When our wrapping robot holds its film carriage far out behind, its steered front wheels get light. Please design a ballast block, one for each side of the nose, of at least 9.5 kg.

It stands on the 10 mm steel deck, which can be threaded wherever you like. Measured from the centreline, the free room runs from 118 mm (a steering buffer) to 307 mm (a spring post). Along the robot there are 120 mm, and a moving spring leaves 94 mm of height above the deck. The rear axle is 627 mm behind the front one; put the weight as near the front axle as the room allows.

The block must stay put when the robot brakes or is lifted by forks. It sits under a cover, indoors. We need 600 a year.

The room is small for the mass, so the block should be solid steel with as few cuts as possible. Square bar of 90 mm in S235 fits under the spring with 4 mm to spare. Sawn to 170 mm it fits between buffer and post, and weighs 170 x 90 x 90 x 7.85e-6 = 10.8 kg, or 10.7 kg after drilling.

Sawing and two holes are all the work; a casting would need a pattern and gain nothing in this box shape.

Two M10 countersunk screws, 110 mm apart, go down through the full height. At 100 mm long they leave 10 mm in the deck's thread, its whole thickness. The heads lie flush, so nothing stands up toward the spring. The block is powder-coated against rust.

CAD program (OpenSCAD, mm):

```openscad
// Counterweight, drawn about its own middle, which stands 207 from the robot's centreline and 45 above the deck. x runs across the robot, z up.

$fn = 96;

eps = 0.01;

screw = 10;
clear = 11;
sunk = 2.24;  // an ISO 10642 head, in diameters
weight = [170, 90, 90];
weight_screws = [-55, 55];

// A countersunk clearance hole for ISO 10642, going down from z = 0.
module sunk_hole(d, depth) {
    head = sunk * d / 2;
    sink = head - clear / 2;

    translate([0, 0, -depth - eps])
        cylinder(d = clear, h = depth + 2 * eps);
    translate([0, 0, -sink])
        cylinder(r1 = clear / 2, r2 = head + eps, h = sink + eps);
}

difference() {
    cube(weight, center = true);
    for (x = weight_screws)
        translate([x, 0, weight[2] / 2])
            sunk_hole(screw, weight[2]);
}
```
